- Closes the seam where two cabinet panels meet at a rounded corner, and stops their edges springing out.
- It sits in a groove at least 12.5 high and 12 deep that runs round the corner. The groove floor's radius is 73, 64 or 62 mm, depending on height; one part should serve all three.
- Datum is the groove floor at the seam. Behind it, from 6.8 to 10.6 mm, is the wall of a post with a window about 12 wide and 11 high, centred on the seam. In front of it the panels' edges, 3.8 thick from the groove floor inward, are notched for the prongs; the two notches together leave an opening about 15 wide and 12 high.
- Load: only the spring of slightly warped panel edges, since fan suction draws the panels inward.
- It must come off with a screwdriver for service and go back by hand.
- Outdoors, in full sun.
- 12 per cooler, 48,000 a year.

At 48,000 a year a snap-in moulding pays, with no screw to lose. PP bends without cracking and matches a plastic cabinet. It must be a UV-stabilised grade, since plain PP turns brittle in the sun.

The face is an arc 70 mm long, 11 high and 3.5 thick, curved to 73 mm. In the tighter grooves its ends stand up to 2 mm off the floor, which I accept for the sake of one tool.

Two prongs pass through the post's window and catch behind its wall by about 0.6 mm a side. Over 12 mm of length and 1.7 mm of thickness, that bends them by 1.5 x 1.7 x 0.6 / 12² = 1.1% strain. The barbs' return faces slope at 45°, so a pull releases them. Two small windows in the face let the mould form those slopes without slides.

A notch under each end admits the screwdriver.

CAD program (CadQuery, mm):

```python
"""Corner clip. An arc that snaps into the post and keeps the edges of both panels from springing out; z is outward."""

import cadquery as cq

CORNER_R = 85
WALL = 3.8
GROOVE_DEPTH = 12
CLIP_L, CLIP_H, CLIP_T, CLIP_WINDOW = 70, 11, 3.5, 12


def block(length, width, start, end, draft, at=(0, 0)):
    """The rectangle, drawn from level start to level end, narrowing by the draft."""
    solid = cq.Workplane("XY").moveTo(*at).rect(length, width).extrude(abs(end - start), taper=draft)
    if end < start:
        solid = solid.mirror("XY")
    return solid.translate((0, 0, start))


CLIP_STANDOFF = WALL + 3  # from the groove floor at the seam to the post's wall
PRONG_T, BARB, CATCH = 1.6, 0.6, -CLIP_STANDOFF - WALL - 0.1

r = CORNER_R - GROOVE_DEPTH


def cylinder(radius):
    """A cylinder about the corner's axis"""
    return cq.Workplane("XZ", origin=(0, 0, -r)).circle(radius).extrude(CLIP_H, both=True)


def barb_windows():
    """The mould forms the barbs' 45 degree return ramps through the clip's face"""
    pin = block(2.2, CLIP_H - 3.5, CLIP_T + 1, CATCH - 2, 0.5, at=(CLIP_WINDOW / 2 + 0.65, 0))
    ramp_x, ramp_z = CLIP_WINDOW / 2, CATCH - 0.1
    below = (
        cq.Workplane("XZ")
        .polyline([
            (ramp_x - 2, ramp_z + 2),
            (ramp_x - 2, ramp_z - 5),
            (ramp_x + 3, ramp_z - 5),
            (ramp_x + 3, ramp_z - 3),
        ])
        .close()
        .extrude(CLIP_H, both=True)
    )
    pin = pin.cut(below)
    return pin.union(pin.rotate((0, 0, 0), (0, 0, 1), 180))


def clip_notches():
    """Room for a screwdriver's blade under each end of a clip"""
    notch = block(10, 6, -14, 0, 1, at=(CLIP_L / 2 + 1, 0)).intersect(cylinder(r + 1.5))
    return notch.union(notch.rotate((0, 0, 0), (0, 0, 1), 180))


catch, x = CATCH, CLIP_WINDOW / 2 - 0.2

arc = (
    cq.Workplane("XZ", origin=(0, 0, -r))
    .circle(r + CLIP_T)
    .circle(r)
    .extrude(CLIP_H, both=True)
    .intersect(block(CLIP_L, CLIP_H, -12, CLIP_T + 1, 1))
)
groove = block(CLIP_L - 8, 3, CLIP_T + 1, -12, 1).cut(cylinder(r + CLIP_T - 1.2))

prongs = (
    cq.Workplane("XZ")
    .polyline([
        (x, 1),
        (x - PRONG_T - 0.3, 1),
        (x - PRONG_T, catch - 3.7),
        (x - 0.7, catch - 3.7),
        (x + 0.2 + BARB, catch - 1.3),
        (x + 0.2 + BARB, catch + 0.1),
        (x - 0.15, catch + 0.3),
    ])
    .close()
    .extrude(CLIP_H / 2 - 2, both=True)
    .mirror("YZ", union=True)
    .intersect(block(2 * CLIP_WINDOW, CLIP_H - 4, 1, catch - 4, 1))
)

result = arc.cut(groove).union(prongs).cut(barb_windows()).cut(clip_notches())
```
